A spacer for the ankle mechanism of a humanoid robot.
- It sits on a fixed 16 mm steel axle between two levers that swing independently.
- The levers' hub faces are 28 mm across and stand 26 mm apart, 13 to each side of the axle's middle.
- Each hub holds a needle bearing 22 mm across, flush with that face. The needles take no end load, so this piece must keep the levers apart.
- In this gap the levers may float by up to 0.5 mm, and must never be pinched.
- End loads are small: the levers' cables pull square to the axle.
- Indoors, lightly greased. Two are needed a year.

All the piece does is hold a distance, so a plain turned tube of 6061 is enough.

The length is 25.6 mm in the 26 mm gap. That leaves 0.4 mm of float, inside the 0.5 allowed, and neither lever is clamped. The bore is 16.2, so the sleeve slides along the 16 mm axle by hand during assembly.

The outside is 26 mm. It has to be larger than the 22 mm bearing to reach the lever's own metal, and smaller than the 28 mm hub so that nothing stands out beside the cables. This gives a bearing ring 2 mm wide outside each needle cup. The wall of 4.9 mm is far more than the small end load needs.

CAD program (CadQuery, mm):

```python
"""Middle sleeve. z runs along the axle from one end of the sleeve; the axle's middle lies at z = 12.8 when the sleeve is centred."""

import cadquery as cq


def make_tube(outside, inside, length):
    return cq.Workplane("XY").circle(outside / 2).circle(inside / 2).extrude(length)


SLEEVE_TUBE = (26, 16.2)
LEVER_HUB = 13

result = make_tube(*SLEEVE_TUBE, 2 * LEVER_HUB - 0.4)
```
